In a toy quadcopter a soft lithium pouch, 42 x 25 mm, is pressed up against a plastic deck. The deck has a 23 x 22 mm opening in the middle, one 14 mm wide from x 14.5 forwards and one 18 mm wide from x -20.4 back, with a live circuit board above them. We need something between the two, so that nothing from above can touch or chafe the pouch. Measure from the middle of the 23 x 22 mm opening, front +x. Motor leads hang through the deck and come no nearer than y ±13.9. A screw at (-17, 0), with a head 2.7 mm across, must stay within reach of a driver when the pouch is out. There is 0.1 mm of height to spare. It is fitted once, from below, and stays on the deck. 100,000 a year.

A plain film does this. PET insulates and resists chafing at a thickness that hardly costs height: 0.05 mm, half of what is free. Die cutting gives the outline and the hole in one stroke.

At 41 x 27 mm it covers the middle opening with 2.5 mm to spare along each side, and reaches to within 0.5 mm of the pouch's ends, where the pouch is rounded and lies under the other two. It is glued to the deck round the openings. It is 2 mm wider than the pouch, so the pouch's long edges are covered too, and it still stops 0.4 mm short of the motor leads.

A 3.2 mm hole at (-17, 0) lets the driver and the screw's head through. The corners are rounded to 1 mm so that they don't lift.

The model, in build123d:

```python
"""Insulator."""

from math import cos, radians, sin
from build123d import *

POST_R = 17
POST_ANGLES = (76, 180, 284)
FILM, DRIVER_HOLE = (41, 27, 0.05), 3.2  # the hole lets a driver reach the screw at (-17, 0)
DIE_CUT_CORNER = 1
UP = (Align.CENTER, Align.CENTER, Align.MIN)


def polar(radius, angle):
    return radius * cos(radians(angle)), radius * sin(radians(angle))


POSTS = [polar(POST_R, angle) for angle in POST_ANGLES]
LEFT_POST, REAR_POST, RIGHT_POST = POSTS


def die_cut(length, width, thickness):
    with BuildPart() as sheet:
        with BuildSketch():
            RectangleRounded(length, width, DIE_CUT_CORNER)
        extrude(amount=thickness)
    return sheet.part


with BuildPart() as film:
    add(die_cut(*FILM))
    with Locations(REAR_POST):
        Cylinder(DRIVER_HOLE / 2, FILM[2], align=UP, mode=Mode.SUBTRACT)

result = film.part
```
